Two plastic half shells of a floating ball plug together at the equator over an O-ring, and have no latch. This piece helps to hold them shut. It runs over both poles in a channel 20 mm wide. From the ball's centre the channel floor has a radius of 193.5 mm; within 10 mm of the equator it rises to a cylinder of radius 196. The channel walls end at radius 201.5, and nothing may stand above them. A second, similar piece crosses over this one at each pole and needs 1.5 mm of that height.

Up to 90 N tries to open the joint, and this piece takes half, 45 N. It gets wet, comes off by hand whenever the robot is charged, and must not need tools. We cast rubber only at its drawn size. Five a year.

A ring cast at the channel's own length would lie there without pulling, so the pull has to come from looping it more than once. I cast it in Shore A 10 silicone, 18 mm wide and 1.5 mm thick, as one closed ring that follows the channel floor 0.3 mm inside it, with 6 mm ramps beside the raised equator.

Looped four times round the ball, it is stretched to four times its length and each turn thins to 9 × 0.75 mm. Two turns side by side and two deep fill 18 × 1.5 mm, so they fit the channel and leave height for the crossing piece. The ring crosses the equator twice per turn: eight strands. At an estimated 9 N each they pull 72 N against the 45 N asked, which is to be tested.

The model, in OpenSCAD:

```openscad
// Inner band.

$fn = 720;

SKIN_R = 193.5;
CHANNEL_W = 20;
COLLAR_R = 196;  // cylindrical floor of the equator channel
BAND_W = 18;
BAND_T = 1.5;
BAND_GRIP = 0.3;
BAND_RAMP = 6;  // it climbs the collar's step over a short ramp

function polar(r, angle) = r * [cos(angle), sin(angle)];

// A band's outline, lift above its bed: up the step and over the collar at the equator.
module band_outline(lift) {
    mitre = lift * tan(atan2(COLLAR_R - SKIN_R, BAND_RAMP) / 2);
    r = SKIN_R + lift - BAND_GRIP;
    step = [COLLAR_R + lift - BAND_GRIP, CHANNEL_W / 2 + mitre];
    foot = step[1] + BAND_RAMP;
    low = asin(foot / r);
    n = $fn / 2;
    half = concat(
        [step],
        [for (i = [0:n]) polar(r, low + (180 - 2 * low) * i / n)],
        [[-step[0], step[1]]]
    );
    polygon(concat(half, [for (p = half) -p]));
}

linear_extrude(height = BAND_W, center = true)
    difference() {
        band_outline(BAND_T);
        band_outline(0);
    }
```
